- Job: stop a pouch cell from rattling under a circuit board in a small flying toy.
- Datum: centre of the cell's top face.
- The cell's body is 17 x 25 mm in plan, with long edges rounded to 1.5 mm radius. It weighs 5.2 g and must not be dented.
- The board's underside lies 1.35 mm above the datum, parallel to the cell.
- The part must stay on the cell while the board is lowered and slid 2 mm along the cell's length.
- In an inverted fall the cell pushes up with about 10 N.
- Indoors, 10 to 35 °C, with some warmth from the cell.
- 200,000 a year.

The gap is 1.35 mm and has to stay filled although cell and mouldings vary, so the pad must be soft and start thicker than the gap. I take 2 mm self-adhesive foam. The board squeezes it by 0.65 mm, about a third, which holds the cell down without a hard point.

It measures 10 x 16 mm. The cell's flat top is 17 - 2 x 1.5 = 14 mm wide, so the pad keeps 2 mm clear of the rounding on each side. In the inverted fall, 10 N over 160 mm² is about 0.06 MPa on the pouch.

The adhesive face goes on the cell, so the pad stays put as the board slides over it. A steel-rule die cuts the plain rectangle from sheet, and 0.6 mm corner radii leave no sharp corner to lift.

CAD program (CadQuery, mm):

```python
"""Battery pad."""

import cadquery as cq

CUSHION, FOAM_R = (10, 16, 2), 0.6


def foam_pad(width, length, thick):
    return (
        cq.Workplane("XY")
        .box(width, length, thick, centered=(True, True, False))
        .edges("|Z")
        .fillet(FOAM_R)
    )


result = foam_pad(*CUSHION)
```
